A fixed rod forms the centre of a flat-faced coolant valve; a valve sleeve slides over its head. Distances run forward from the floor it stands on.

- Floor: a 14 mm recess, 1 mm deep, round a 10 mm coolant opening. The housing's end, 13.1 mm inside, traps the rod at 1.3 mm.
- A spring, 9.9 mm inside and 12.1 outside, stands on the rod's base with 23 to 36 N.
- The rod's face is at 42 mm, flush with the closed valve sleeve. That has a 6.3 mm bore and slides back 15 mm. A 3.5 × 1.5 O-ring seals the bore and may let go only after 4.5 mm of travel.
- Coupled, the plug's face stands at 27.4 mm. Its 6.3 mm throat runs 6.3 mm forward, then widens to 8.3 mm.
- Flow area: 19.6 mm² or more throughout.
- The plug's valve presses on the face with 30 N. Water-glycol, 20 bar, burst 50 bar.
- Needed: 5,000 a year, for a connector under 45 g.

Flow and sealing pull against each other here, so the rod is thick only where it seals. The head is 6.15 mm in a 6.3 mm bore, with a 3.65 mm groove that squeezes the O-ring by 12%. The groove is centred 5 mm behind the face; even with a 0.3 mm rounded edge on the sleeve, the seal holds for 4.7 mm.

Behind the 6.5 mm head a taper drops to a 3 mm shank. That leaves 24 mm² inside the valve sleeve and about 20 mm² at the end of the plug's throat. As a strut the shank buckles near 440 N, against 30 N of push.

The foot, 13.85 mm across and 1.2 mm thick, is caught under the housing with 0.1 mm of float. Four 3.2 mm windows give 32 mm² and stay inside the spring, which a 9.4 mm hub centres.

It is turned from 6061-T6, head first while the bar behind is still stiff, then drilled in a jig and hard anodised.

The part in OpenSCAD (millimetres):

```openscad
// Sealing rod.

$fn = 96;
eps = 0.01;

PLAY = 0.15;  // off the shaft in the close fits; the hard anodising takes up 0.08 of it
EDGE = 0.2;
SMALL_EDGE = 0.1;
GROOVE_W = 1.8;
FLOOR_Z = 25.5;
REGISTER_D = 14;
// the rod's foot floats between the floor and the housing
FOOT_D = REGISTER_D - PLAY;
FOOT_L = 1.2;
FOOT_PLAY = 0.1;
LENGTH = 72.4;  // the connector's mouth, from its hose end, as are FLOOR_Z and FACE_X
HOUSING_AT = FLOOR_Z + FOOT_L + FOOT_PLAY;
HOUSING_L = LENGTH - HOUSING_AT;
SNAP_WIRE = 1.6;
SNAP_Z = HOUSING_L - 1.5 * SNAP_WIRE;
BALL_Z = SNAP_Z - 3.3;
FACE_X = HOUSING_AT + BALL_Z + 0.8;  // the flat faces of rod and valve sleeve, just ahead of the balls that lock the plug
VALVE_BORE = 6.3;
ROD_L = FACE_X - FLOOR_Z;
SHANK_D = 3;
SHANK_R = 0.4;
HUB_D = 9.4;
HUB_Z = 2.8;
HEAD_D = VALVE_BORE - PLAY;
HEAD_L = 6.5;
HEAD_TAPER = 1.9;
TAPER_R = 3;
ROD_GROOVE_D = 3.65;
ROD_GROOVE_Z = ROD_L - 5;  // so far behind the face that the plug seals in the housing before the valve opens
// 32 mm2, inside the valve spring
WINDOWS = 4;
WINDOW_D = 3.2;
WINDOW_CIRCLE = 6.6;

// The outline of an O-ring's groove with broken edges, centred on z.
function groove(face, root, z) =
    let (wall = [
        [face / 2, GROOVE_W / 2 + SMALL_EDGE],
        [face / 2 - SMALL_EDGE, GROOVE_W / 2],
        [root / 2, GROOVE_W / 2]
    ])
    concat(
        [for (p = wall) [p[0], z - p[1]]],
        [for (i = [2:-1:0]) [wall[i][0], z + wall[i][1]]]
    );

// The arc that rounds the inner corner b between a and c, on a counterclockwise outline.
function fillet(a, b, c, r) =
    let (
        u = (a - b) / norm(a - b),
        v = (c - b) / norm(c - b),
        half = acos(u * v) / 2,
        centre = b + (u + v) / norm(u + v) * r / sin(half),
        start = b + u * r / tan(half) - centre,
        from = atan2(start[1], start[0]),
        sweep = 180 - 2 * half,
        steps = ceil($fn * sweep / 360)
    )
    [for (i = [0:steps])
        let (angle = from - sweep * i / steps)
        centre + r * [cos(angle), sin(angle)]];

HUB = [HUB_D / 2, FOOT_L];
SHANK_START = [SHANK_D / 2, HUB_Z];
SHANK_END = [SHANK_D / 2, ROD_L - HEAD_L - HEAD_TAPER];
HEAD_START = [HEAD_D / 2, ROD_L - HEAD_L];

ROD_FOOT = [[FOOT_D / 2 - EDGE, 0], [FOOT_D / 2, EDGE], [FOOT_D / 2, FOOT_L], HUB];
ROD_SHANK = concat(
    fillet(HUB, SHANK_START, SHANK_END, SHANK_R),
    fillet(SHANK_START, SHANK_END, HEAD_START, TAPER_R),
    [HEAD_START]
);
ROD_HEAD = [[HEAD_D / 2, ROD_L - EDGE], [HEAD_D / 2 - EDGE, ROD_L]];

module section() {
    polygon(concat(
        ROD_FOOT,
        ROD_SHANK,
        groove(HEAD_D, ROD_GROOVE_D, ROD_GROOVE_Z),
        ROD_HEAD,
        [[0, ROD_L], [0, 0]]
    ));
}

module windows() {
    for (i = [0:WINDOWS - 1])
        rotate(i * 360 / WINDOWS)
            translate([WINDOW_CIRCLE / 2, 0, -eps])
                cylinder(d = WINDOW_D, h = HUB_Z + SHANK_R + eps);
}

module rod() {
    difference() {
        rotate_extrude() section();
        windows();
    }
}

rod();
```
